Design the end piece of a digit for a child's prosthetic hand. It does the work of the two outer finger bones, without a joint between them. Measure from the middle joint's axis, x toward the tip, z toward the back.

It turns on the link behind it, whose tongue is 5.2 mm wide and reaches 6.6 mm above the axis. The link's shoulders stand 3.5 mm behind the axis on top and must stop the tip at 10° down; from there it closes by 85°. The snap pin is 4.8 mm round with a flat 1.8 mm off its axis, which faces the back. Its head is 5.8 × 4.2 × 1.4 mm, within an overall length of 10.6 mm. The flat is the sole of two legs with a prong between them. The leg toward the knuckle ends 2.2 mm short, and there the prong's barb, 1 mm long, needs a lip to catch.

A 0.9 mm line arrives under the axis and pulls with up to 120 N; a 1.5 mm elastic arrives above it. Both are tied here. The tip meets 5 N at x = 30. Keep within x = 42 and a 14 mm digit pitch. Splashes and knocks. 200 a year.

With no outer joint, the tip needs a fixed curl to close round things: its back is flat to x = 22 and then bends down by 37°. That flat back is also the print bed face, so the PLA piece needs no support.

The fork is 10.4 mm wide with a 6 mm slot, which leaves two cheeks of 2.2 mm and 0.4 mm of play beside the tongue. Its rear top corners form the stop. The seat is keyed to the pin's flat, with a pocket for the head on one side and a lip for the barb on the other.

Each cord is tied round a bar across a 5 mm wide pocket, so the line's knot lies within the outline; about half of the elastic's stands out on the back. The line's bar is 3.4 × 2.1 mm: 120 N over its two ends is 8 MPa in shear. Bending is harder on it: built in at both ends of its 5 mm span and pulled at about 45°, it sees some 34 MPa, against about 50 MPa that PLA bears. The elastic's bar is 2.4 × 2 mm.

Toward the end the piece narrows to about 8.2 mm, and its edges are chamfered.

The part in FreeCAD (millimetres):

```python
"""Fingertip."""

import math
import FreeCAD as App
import Part
from FreeCAD import Vector

DIGIT_W = 10.4
TIP_DROOP = 10  # a fingertip on its stop, against its link
GAP = 0.4  # between faces that move
PIN_D, PIN_FLAT = 4.8, 1.8  # printed lying on one flat, this far from the axis, which also keys it one way round
BORE_D, SEAT_D = 5.2, 5  # running bore in the link, push fit in the fork
SEAT_PLAY = (SEAT_D - PIN_D) / 2
HEAD_L = 1.4
FINGER_HEAD_W = 5.8
HEAD_PLAY = 0.2
HEAD_POCKET_R = 0.4
HEAD_PROUD, END_SUNK = 0.4, 0.2  # a finger pin, against the flanks of its fork
FINGER_PIN_L = DIGIT_W + HEAD_PROUD - END_SUNK
BARB_L = 1
BARB_PLAY = 0.2
LIP_L = 1.2
BARB_ROOM, BARB_ROOM_DEPTH = 6, 0.2  # the oval pocket round a pin's end, and how far that end stands above its floor
FINGER_PRONG_Y = (-0.5, 0.6)
FINGER_LIP_Y, FINGER_LIP_TOP = FINGER_PRONG_Y[1] + BARB_PLAY, -0.6  # the lip stands in the last hole, where one leg is cut short
LEG_EASE = (0.6, 1)  # the seat's corners are eased, so that the fork bears on the legs' flanks and soles and doesn't pinch their tips
TONGUE_W = 5.2
SLOT_W = TONGUE_W + 2 * GAP
STOP_X = 3.5
CHANNEL_W = 2
ELASTIC_Z, ELASTIC_BORE = 4.5, 1.9
TIP_TOP, FORK_R = 7.4, 5.5
TIP_BEND_X, TIP_BEND, TIP_RUN, TIP_R = 22, 37, 16.3, 5.1
TAPER_END, TIP_W = 38, 8.2  # it narrows from the fork to the tip
TIP_EDGE, BACK_EDGE = 1.4, 0.7
FORK_DEPTH, NOTCH_X, NOTCH_W = 7, 3.2, 3.8
POCKET_X, POCKET_W, POCKET_DEPTH = (9, 19), 5, 4.4
BAR_X, BAR_W, BAR_T = 15.4, 2.4, 2
LINE_POCKET_X, LINE_POCKET_DEPTH, LINE_BAR_X, LINE_BAR_W, LINE_BAR_T = (9, 18), 6.9, 14, 3.4, 2.1
LINE_SILL_Z = -0.6  # the line comes into its pocket over a round sill, so high that it draws the fork on to the long leg of its pin


def sin(degrees):
    return math.sin(math.radians(degrees))


def cos(degrees):
    return math.cos(math.radians(degrees))


def rod(a, b, d):
    """A round bar or bore from a to b."""
    way = b - a
    return Part.makeCylinder(d / 2, way.Length, a, way)


def rounded_box(length, width, height, corner, way, radius):
    """A box whose edges along way are rounded."""
    box = Part.makeBox(length, width, height, corner)
    edges = [e for e in box.Edges if abs(e.tangentAt(e.FirstParameter).dot(way)) > 0.9]
    return box.makeFillet(radius, edges)


def pin_head(d, flat, width, radius, play=0):
    """A head as thick as its shank, or with play the pocket for it."""
    start = -HEAD_L if play else 0
    return rounded_box(HEAD_L - start, width + 2 * play, d / 2 + flat + 2 * play,
                       Vector(start, -width / 2 - play, -flat - play), Vector(1, 0, 0), radius)


def finger_seat():
    """What is cut from a fingertip for its pin, in that pin's axes: pocket for the head, keyed hole with a lip, and pocket round the end."""
    r, floor = SEAT_D / 2, -PIN_FLAT - SEAT_PLAY
    head = pin_head(PIN_D, PIN_FLAT, FINGER_HEAD_W, HEAD_POCKET_R, HEAD_PLAY)

    flank = [(r, 0), (r, floor + LEG_EASE[1]), (r - LEG_EASE[0], floor)]
    points = [Vector(0, y, z) for y, z in flank + [(-y, z) for y, z in flank[::-1]]]
    arc = Part.Arc(points[-1], Vector(0, 0, r), points[0]).toShape()
    hole = Part.Face(Part.Wire(Part.makePolygon(points).Edges + [arc])).extrude(Vector(FINGER_PIN_L, 0, 0))

    lip = Part.makeBox(LIP_L, r, r, Vector(FINGER_PIN_L - BARB_L - BARB_PLAY - LIP_L, FINGER_LIP_Y, FINGER_LIP_TOP - r))

    x, y, z = FINGER_PIN_L - BARB_ROOM_DEPTH, (BARB_ROOM - BORE_D) / 2, BORE_D / 2
    oval = [
        Part.LineSegment(Vector(x, -y, -z), Vector(x, y, -z)),
        Part.Arc(Vector(x, y, -z), Vector(x, BARB_ROOM / 2, 0), Vector(x, y, z)),
        Part.LineSegment(Vector(x, y, z), Vector(x, -y, z)),
        Part.Arc(Vector(x, -y, z), Vector(x, -BARB_ROOM / 2, 0), Vector(x, -y, -z)),
    ]
    room = Part.Face(Part.Wire([g.toShape() for g in oval])).extrude(Vector(HEAD_L, 0, 0))
    return head.fuse(hole).cut(lip).fuse(room).removeSplitter()


# the pin's x runs along -y, its y along -x and its z along -z
FINGER_PIN = App.Placement(Vector(0, DIGIT_W / 2 + HEAD_PROUD, 0), App.Rotation(Vector(1, -1, 0), 180))


def make_fingertip():
    run, square = Vector(cos(TIP_BEND), 0, -sin(TIP_BEND)), Vector(-sin(TIP_BEND), 0, -cos(TIP_BEND))
    bend = Vector(TIP_BEND_X, 0, TIP_TOP)
    nail = bend + run * TIP_RUN
    pad = nail + square * (2 * TIP_R)
    crook = pad - run * ((-FORK_R - pad.z) / sin(TIP_BEND))
    outline = Part.makePolygon([nail, bend, Vector(-8, 0, TIP_TOP), Vector(-8, 0, -FORK_R), crook, pad])
    arc = Part.Arc(pad, nail + (square + run) * TIP_R, nail).toShape()
    side_view = Part.Face(Part.Wire(outline.Edges + [arc]))
    side_view.translate(Vector(0, -DIGIT_W, 0))
    tip = side_view.extrude(Vector(0, 2 * DIGIT_W, 0))

    x, y, z = TAPER_END, TIP_W / 2, -20
    taper = [
        Part.Arc(Vector(-x, -y, z), Vector(0, -DIGIT_W / 2, z), Vector(x, -y, z)),
        Part.LineSegment(Vector(x, -y, z), Vector(x, y, z)),
        Part.Arc(Vector(x, y, z), Vector(0, DIGIT_W / 2, z), Vector(-x, y, z)),
        Part.LineSegment(Vector(-x, y, z), Vector(-x, -y, z)),
    ]
    top_view = Part.Face(Part.Wire([g.toShape() for g in taper]))
    tip = tip.common(top_view.extrude(Vector(0, 0, 40))).removeSplitter()

    # the edges of the flanks, but for those on top and at the back
    edges = [e for e in tip.Edges
             if abs(e.CenterOfMass.y) > 1 and e.CenterOfMass.x > -7 and e.CenterOfMass.z < TIP_TOP - 0.1]
    tip = tip.makeChamfer(TIP_EDGE, edges)
    for side in (-1, 1):
        corners = [(side * (DIGIT_W / 2 - BACK_EDGE), TIP_TOP), (side * DIGIT_W / 2, TIP_TOP - 2.5 * BACK_EDGE),
                   (side * DIGIT_W, TIP_TOP - 2.5 * BACK_EDGE), (side * DIGIT_W, TIP_TOP)]
        bevel = Part.Face(Part.makePolygon([Vector(-9, y, z) for y, z in corners + corners[:1]]))
        tip = tip.cut(bevel.extrude(Vector(TIP_BEND_X + 12, 0, 0)))
    tip = tip.removeSplitter()

    # the fork: round about its pin, with the stop corner on top
    waste = Part.makeBox(10, 2 * DIGIT_W, 20, Vector(-10, -DIGIT_W, -10))
    waste = waste.cut(Part.makeCylinder(FORK_R, 2 * DIGIT_W, Vector(0, -DIGIT_W, 0), Vector(0, 1, 0)))
    stop = Part.makeBox(2 * STOP_X, 2 * DIGIT_W, 12, Vector(-STOP_X, -DIGIT_W, 0))
    stop.rotate(Vector(0, 0, 0), Vector(0, -1, 0), TIP_DROOP)
    tip = tip.cut(waste.cut(stop)).removeSplitter()

    y = -SLOT_W / 2
    notch_angle = math.degrees(math.acos(NOTCH_X / FORK_DEPTH))
    low_end = Vector(FORK_DEPTH, y, 0)
    middle = Vector(FORK_DEPTH * cos(notch_angle / 2), y, FORK_DEPTH * sin(notch_angle / 2))
    high_end = Vector(NOTCH_X, y, FORK_DEPTH * sin(notch_angle))
    outline = Part.makePolygon([high_end, Vector(NOTCH_X, y, 10), Vector(-10, y, 10), Vector(-10, y, -10),
                                Vector(FORK_DEPTH, y, -10), low_end])
    arc = Part.Arc(low_end, middle, high_end).toShape()
    slot = Part.Face(Part.Wire(outline.Edges + [arc])).extrude(Vector(0, SLOT_W, 0))
    tip = tip.cut(slot)
    notch = rounded_box(2 * (FORK_DEPTH - 0.4), NOTCH_W, 10, Vector(0.4 - FORK_DEPTH, -NOTCH_W / 2, 0), Vector(0, 0, 1), 0.8)
    tip = tip.cut(notch)
    tip = tip.cut(finger_seat().transformed(FINGER_PIN.toMatrix())).removeSplitter()

    # pockets with tie bars: on top for the elastic, underneath for the closing line
    for (start, end), face, depth, bar_x, bar_w, bar_t in ((POCKET_X, TIP_TOP, -POCKET_DEPTH, BAR_X, BAR_W, BAR_T),
                                                           (LINE_POCKET_X, -FORK_R, LINE_POCKET_DEPTH, LINE_BAR_X, LINE_BAR_W, LINE_BAR_T)):
        pocket = rounded_box(end - start, POCKET_W, abs(depth), Vector(start, -POCKET_W / 2, min(face, face + depth)),
                             Vector(0, 0, 1), 0.6)
        bar_z = face + math.copysign(bar_t / 2, depth) - bar_t / 2
        bar = Part.makeBox(bar_w, POCKET_W, bar_t, Vector(bar_x - bar_w / 2, -POCKET_W / 2, bar_z))
        tip = tip.cut(pocket).fuse(bar).removeSplitter()
    tip = tip.cut(rod(Vector(0, 0, ELASTIC_Z + 0.6), Vector(POCKET_X[0] + 1, 0, ELASTIC_Z + 0.6), ELASTIC_BORE))

    # the line's window
    sill = (LINE_POCKET_X[0] - FORK_DEPTH) / 2
    sill_x, sill_z = FORK_DEPTH + sill, LINE_SILL_Z - sill
    window = Part.makeBox(4 * sill, CHANNEL_W, LINE_POCKET_DEPTH - FORK_R - LINE_SILL_Z + sill,
                          Vector(sill_x - 2 * sill, -CHANNEL_W / 2, sill_z))
    window = window.cut(Part.makeCylinder(sill, CHANNEL_W, Vector(sill_x, -CHANNEL_W / 2, sill_z), Vector(0, 1, 0)))
    return tip.cut(window).removeSplitter()


result = make_fingertip()
Part.show(result)
```
